Every joint drive on a powered farm suit is closed by a thin painted metal cover, pulled down on an O-ring by this part. A stainless steel M6 stud stands 7.2 mm above the flat boss in the cover's middle, through a 6.6 mm hole. A 2.5 mm locating pin ends flush with the boss, 13 mm from the stud's axis, and should stay visible. The part comes off whenever the drive is serviced, so it needs a grip for a common tool that does not scrape the paint. Sleeves and branches brush past it, in rain and sap, and the motor under the cover must stay dry. Eighty are needed a year.

It is outdoors and often undone, so I choose 303 stainless steel: it cuts freely, needs no paint to wear off, and is passivated after turning.

The nut is 16 mm across. That gives a broad ring of contact round the 6.6 mm hole and stays 3.7 mm clear of the locating pin. It is 7 mm high, so the M6 thread uses practically the whole stud and only 0.2 mm shows.

The nut alone does not keep rain out: its thread is open at the top and its foot is bare metal on paint, so water can creep through the 6.6 mm hole to the motor. Each time it goes on, the stud's thread and the nut's whole underside therefore get a thin coat of non-setting thread-sealing paste with PTFE. The paste also keeps the stainless nut from seizing on the stainless stud. The nut does not cover the locating pin, whose hole in the cover is 0.1 mm wider than the pin and lets water in as well. Before the cover goes on, the same paste therefore goes round the pin and its foot; afterwards the pin's end is wiped clean, so that it stays visible.

A plain hexagon would bring the spanner down to the paint. Instead, two flats 14 mm apart are milled in the top 3 mm only. The 4 mm below stays round, and the spanner rests on that shoulder. A 1.2 mm chamfer round the top lets sleeves and twigs slide off.

The model, in build123d:

```python
"""Cover nut."""

import math
from build123d import *

STUD_D = 6
NUT_D, NUT_H, NUT_FLATS, NUT_FLAT_H = 16, 7, 14, 3


def corners(path, closed=False):
    """For each point of a path of (x, y[, radius]): where its rounding begins and ends, and the turn there (left is positive)."""
    spots, found = [Vector(p[0], p[1]) for p in path], []
    for k, here in enumerate(spots):
        if not closed and k in (0, len(spots) - 1):
            found.append((here, here, 0))
            continue
        come, go = (here - spots[k - 1]).normalized(), (spots[(k + 1) % len(spots)] - here).normalized()
        turn = math.atan2(come.cross(go).Z, come.dot(go))
        back = (path[k][2] if len(path[k]) > 2 else 0) * math.tan(abs(turn) / 2)
        found.append((here - come * back, here + go * back, math.degrees(turn)))
    return found


def outline(path):
    """The face inside a closed path of (x, y[, corner radius])."""
    found, edges = corners(path, closed=True), []
    for point, (a, b, _), (following, _, _) in zip(path, found, found[1:] + found[:1]):
        if (b - a).length > 1e-6:
            edges.append(Edge.make_tangent_arc(a, Vector(point[0], point[1]) - a, b))
        if (following - b).length > 1e-6:
            edges.append(Edge.make_line(b, following))
    face = Face(Wire(edges))
    return face if face.normal_at().Z > 0 else -face


def chamfered(section):
    """The points of a section of (radius, z[, chamfer]), with its chamfers cut."""
    points = []
    for k, (r, z, *size) in enumerate(section):
        for other in (section[k - 1], section[(k + 1) % len(section)]) if size else ():
            step = (Vector(other[0], other[1]) - Vector(r, z)).normalized() * size[0]
            points.append((r + step.X, z + step.Y))
        points += [] if size else [(r, z)]
    return points


def half_section(section):
    """A turned piece's half section, ready to revolve about z."""
    return Plane.XZ * outline(chamfered(section))


def rectangle(x0, x1, y0, y1, r=0):
    return outline([(x0, y0, r), (x1, y0, r), (x1, y1, r), (x0, y1, r)])


def block(x0, x1, y0, y1, z0, z1, r=0, mode=Mode.ADD):
    """Adds a block with rounded upright edges to the piece that is being built, or takes it away."""
    extrude(Pos(0, 0, z0) * rectangle(x0, x1, y0, y1, r), z1 - z0, mode=mode)


# Each time it goes on, the stud's thread and the nut's whole underside get non-setting sealing paste, which keeps rain out
COVER_NUT = [(STUD_D / 2, 0), (NUT_D / 2, 0), (NUT_D / 2, NUT_H, 1.2), (STUD_D / 2, NUT_H)]

with BuildPart() as nut:
    revolve(half_section(COVER_NUT), Axis.Z)
    for way in (1, -1):
        block(-NUT_D, NUT_D, way * NUT_FLATS / 2, way * NUT_D, NUT_H - NUT_FLAT_H, NUT_H, mode=Mode.SUBTRACT)

result = nut.part
```
